The widest drawer of a tool cabinet needs a box that carries 30 kg of tools, 2,000 a year. Taking the top of the drawer's pull and the rear face of its front panel as datums, the walls that hold the slides are 967.4 mm apart, and each slide needs 12.7 to 13.5 mm of side space; its two hooks are 288 mm apart, centred 212 mm back and 35 mm down, 12 mm high, and need 24 mm of length. A frame rail lies 112 mm down, with 7 mm stiffeners to go under the box's floor, a lock guide stands 420 mm back, and the pull's leg lies against the front panel's rear face and ends 14 mm down.

The load hangs on the two sides, so the box spans 941 mm between slides. Spread evenly, 300 N gives 300 x 0.941 / 8 = 35 Nm. The rear wall alone, 95 mm deep in 0.8 mm sheet, has about 1,200 mm³, so it would see 29 MPa. DC01 at 0.8 mm is enough.

The width leaves 13.2 mm for each slide. The floor lies 100 mm down, which leaves 5 mm under the stiffeners. Sides and back end in a 7 mm rim, folded outward, which stiffens the edge and keeps it blunt for hands.

At the front the floor turns up as a lap for the front panel and stops 1 mm below the pull's leg. Tabs on the sides are spot welded to the panel and to the box's own back. Slots of 24.6 x 12.6 mm take the hooks. At 2,000 a year it is laser cut and folded, then powder coated.

The part in CadQuery (millimetres):

```python
"""Top pan. The origin is level with the top of the pull, 212 mm behind the front panel's rear face."""

import cadquery as cq

T = 1.2  # body
THIN = 0.8  # drawer pans
FLANGE = 16  # returns and laps for spot welds
RELIEF = 3  # flanges end this far short of a corner
COAT = 0.1  # room for the powder coat
PLAY = 0.6  # between cut, folded and coated pieces
WIDTH = 1067
POST = 51
CENTRE_X, CENTRE_W = 129.5, 27
OPENING = WIDTH / 2 - POST
PITCH, GAP = 71, 7
TOP_ROW, TOP_FRONT, DEEP_ROW = 702, 103, 204
SHALLOW_ROWS = [DEEP_ROW + k * PITCH for k in range(5, 0, -1)]
BANKS = {"Top": (-OPENING, OPENING), "Wide": (-OPENING, CENTRE_X - CENTRE_W / 2), "Narrow": (CENTRE_X + CENTRE_W / 2, OPENING)}
BANK_W = {bank: right - left for bank, (left, right) in BANKS.items()}
SIZES = {  # bank, height over the pull, rows
    "Top": ("Top", TOP_FRONT, [TOP_ROW]),
    "Wide": ("Wide", PITCH - GAP, SHALLOW_ROWS),
    "Wide deep": ("Wide", 2 * PITCH - GAP, [DEEP_ROW]),
    "Narrow": ("Narrow", PITCH - GAP, SHALLOW_ROWS),
    "Narrow deep": ("Narrow", 2 * PITCH - GAP, [DEEP_ROW]),
}
PAN_L, PAN_DROP, PAN_RISE, RIM = 410, 5, 3, 7
NOSE = -212  # the joint between pan and front
TAIL = NOSE + PAN_L
PULL_LEG = 14
SLIDE_W = 13.2
SLIDE_Z = -35
HOOK_PITCH = 288
HOOK_SEAT = 24
HOOK_H = 12
SLOT_L, SLOT_H = HOOK_SEAT + PLAY, HOOK_H + PLAY
PAN_W = {bank: width + 2 * T - 2 * SLIDE_W for bank, width in BANK_W.items()}


def folded(plane, points, start, end, t=T):
    """Sheet folded along a middle line in a plane, and running from start to end along the third axis."""
    corners = [cq.Vector(*point) for point in points]
    last = len(corners) - 2

    def flats(offset):
        """Straight runs between the bends, on one face of the sheet."""
        runs = []
        for i, (a, b) in enumerate(zip(corners, corners[1:])):
            d = (b - a).normalized()
            shift = cq.Vector(-d.y, d.x) * offset
            a = a + d * (1.5 * t if i > 0 else 0) + shift
            b = b - d * (1.5 * t if i < last else 0) + shift
            runs.append(((a.x, a.y), (b.x, b.y)))
        return runs

    left = flats(t / 2)
    right = [(b, a) for a, b in reversed(flats(-t / 2))]
    along = -1 if plane == "XZ" else 1  # the normal of XZ is -Y
    sheet = cq.Workplane(plane).workplane(offset=along * start).moveTo(*right[-1][1])
    for face in (left, right):
        for i, (a, b) in enumerate(face):
            sheet = sheet.tangentArcPoint(a, relative=False) if i else sheet.lineTo(*a)
            sheet = sheet.lineTo(*b)
    return sheet.close().extrude(along * (end - start))


size = "Top"

bank, height, _ = SIZES[size]
half, floor = PAN_W[bank] / 2, PAN_RISE - height
x, z, rim = half - THIN / 2, floor + THIN / 2, -PAN_DROP - THIN / 2
nose, tail, edge = NOSE + THIN / 2, TAIL - THIN / 2, RIM - THIN / 2
lap, lap_top, inset = tail + THIN + COAT, -PULL_LEG - 1, half - FLANGE - RELIEF

pan = folded("XZ", [(-x - edge, rim), (-x, rim), (-x, z), (x, z), (x, rim), (x + edge, rim)], NOSE + RELIEF, TAIL - RELIEF, THIN)
pan = pan.union(folded("YZ", [(0, z), (tail, z), (tail, rim), (tail + edge, rim)], RELIEF - half, half - RELIEF, THIN))
pan = pan.union(folded("YZ", [(0, z), (nose, z), (nose, lap_top)], -inset, inset, THIN))  # laps the front; the pull's leg covers its edge
for hand in (-1, 1):  # tabs, spot welded to the front and to the pan's own back
    side, tip = hand * x, hand * (half - FLANGE)
    pan = pan.union(folded("XY", [(tip, nose), (side, nose), (side, lap), (tip, lap)], floor + RELIEF, lap_top, THIN))

slots = (
    cq.Workplane("YZ", origin=(0, 0, SLIDE_Z))
    .rarray(HOOK_PITCH, 1, 2, 1)
    .rect(SLOT_L, SLOT_H)
    .extrude(half, both=True)
)

result = pan.cut(slots)
```
